- Job: the sides and floor of a survey aircraft's rear fuselage, carrying the tail.
- Datum: front edge, belly line. Widths are over the skin.
- Front frame: 120 wide, top at 135 mm.
- Tail frame, 270 mm back: 88 wide, belly at 20, top at 122.
- Tail saddle, 452 to 592 back: 66 narrowing to 50 wide, belly 33 rising to 43. The tailplane lies on it at height 98.
- Screw points on each side (back/height): 5/16, 5/72, 5/127, 116/18.5, 220/26, 270/36, 270/72, 270/114, 460/70, 585/58, 585/84.
- A deck closes the top from 0 to 448 back and laps the sides by 14 mm. Only the screws at 5/127 and 270/114 hold it.
- The elevator hinges 600 back and swings 20° down.
- Load: 190 N down, 525 back, at landing.
- 30 a year; no tooling.

All three frames lie on straight lines, so sides and floor can be flat. That makes the cone one sheet with two straight bends: laser-cut, folded, painted, and no tool to pay for.

I take 0.5 mm 5052, which folds to a 2 mm inside radius without cracking. At the front the landing load gives 190 × 0.525 = 100 N m. Two screws a side, with play in their holes, don't make the deck part of a box, so I count on the open trough alone. It has about 4.3 cm³ at the top edges and 8.2 cm³ at the floor, so the edges are pulled with 23 MPa and the floor is pressed with 12 MPa. The wide floor ripples from about 4 MPa on; the folded corners go on carrying, and the stress stays under 30 MPa, against a yield of 160 MPa.

The sides stop 3 mm below the top line, under the deck's lap. At 448 mm back they step down to 98 mm for the tailplane. Behind 594 mm they slope down by 19 mm to the end at 640 mm, so that the elevator clears them at full travel.

Each side has eleven 3.2 mm holes at the frames' screw points, cut in the flat.

The part in CadQuery (millimetres):

```python
"""Tail cone. X runs forward from the wing's leading edge, so the front edge lies at x = -440 and the rear end at x = -1080; z is the height above the belly line."""

import math
import cadquery as cq

SIDES = (-1, 1)


def sin(degrees):
    return math.sin(math.radians(degrees))


def cos(degrees):
    return math.cos(math.radians(degrees))


def tan(degrees):
    return math.tan(math.radians(degrees))


REAR, TAIL_FRAME, DECK_END, TAIL = -440, -710, -888, -1080
HALF_WIDTH = [(TAIL, 22), (REAR, 60)]
FLOOR_LINE = [(TAIL, 47), (REAR, 0)]
TOP_LINE = [(DECK_END, 114), (REAR, 135)]
SKIN = 0.5
SKIN_R = 2
COVER_SCREW = 8
EDGE_DROP = 3
SKIN_HOLE = 3.2
TAIL_Z = 98
TAIL_HINGE = -1040


def along(line, x):
    """The value of a line at x, carried on past its ends."""
    (x0, v0), (x1, v1) = line
    return v0 + (v1 - v0) * (x - x0) / (x1 - x0)


def lean(line, x):
    return math.degrees(math.atan(along(line, x + 0.5) - along(line, x - 0.5)))


def half_at(x):
    return along(HALF_WIDTH, x)


def floor_at(x):
    return along(FLOOR_LINE, x)


def top_at(x):
    return along(TOP_LINE, x)


def on_side(x, z, side, out=0.0):
    """A plane on the outside of the side skin, its normal outward."""
    normal = cq.Vector(-sin(lean(HALF_WIDTH, x)), side * cos(lean(HALF_WIDTH, x)), 0)
    return cq.Plane(cq.Vector(x, side * half_at(x), z) + normal * out, cq.Vector(0, 0, 1), normal)


def under_cover(x):
    return (x, top_at(x) - COVER_SCREW)


def seam(x):
    return [(x, floor_at(x) + 16), (x, 72)]


SIDE_SCREWS = {  # (x, z) on both sides, by the piece that they go into
    "Rear frame": [*seam(REAR - 5), under_cover(REAR - 5)],
    "Tail frame": [*seam(TAIL_FRAME), under_cover(TAIL_FRAME), *((x, floor_at(x) + 10) for x in (-660, -556))],
    "Tail saddle": [(-900, 70), (-1025, 58), (-1025, 84)],
}
ALL_SIDE_SCREWS = [p for points in SIDE_SCREWS.values() for p in points]


def trough_block(x0, x1, inset, r):
    """A solid block between the sides and above the floor, moved inward by inset, its lower edges rounded."""
    a, b = x0 - 20, x1 + 20
    middle = (x0 + x1) / 2
    taper, slope = lean(HALF_WIDTH, middle), lean(FLOOR_LINE, middle)
    half = [half_at(middle) + (x - middle) * tan(taper) - inset / cos(taper) for x in (a, b)]
    web = [floor_at(middle) + (x - middle) * tan(slope) + inset / cos(slope) for x in (a, b)]
    side_view = (
        cq.Workplane("XZ")
        .polyline([(a, web[0]), (b, web[1]), (b, 270), (a, 270)])
        .close()
        .extrude(100, both=True)
    )
    return (
        cq.Workplane("XY")
        .polyline([(a, -half[0]), (b, -half[1]), (b, half[1]), (a, half[0])])
        .close()
        .extrude(400, both=True)
        .intersect(side_view)
        .edges()
        .filter(lambda e: abs(e.Center().x - middle) < 1 and abs(e.Center().z - sum(web) / 2) < 1)
        .fillet(r)
    )


def covered(x):
    return (x, top_at(x) - EDGE_DROP)


# A sheet folded to a tapering channel
cone = trough_block(TAIL, REAR, 0, SKIN_R + SKIN).cut(trough_block(TAIL, REAR, SKIN, SKIN_R))

# Trimmed to its outline in side view
edge = [covered(REAR), covered(DECK_END), (DECK_END, TAIL_Z), (TAIL_HINGE + 6, TAIL_Z), (TAIL, TAIL_Z - 19)]
cone = cone.intersect(
    cq.Workplane("XZ").polyline([(TAIL, -10), (REAR, -10), *edge]).close().extrude(100, both=True)
)

# Screw holes, square to the side skins
for x, z in ALL_SIDE_SCREWS:
    for side in SIDES:
        cone = cone.cut(cq.Workplane(on_side(x, z, side, 2)).circle(SKIN_HOLE / 2).extrude(-4))

result = cone
```
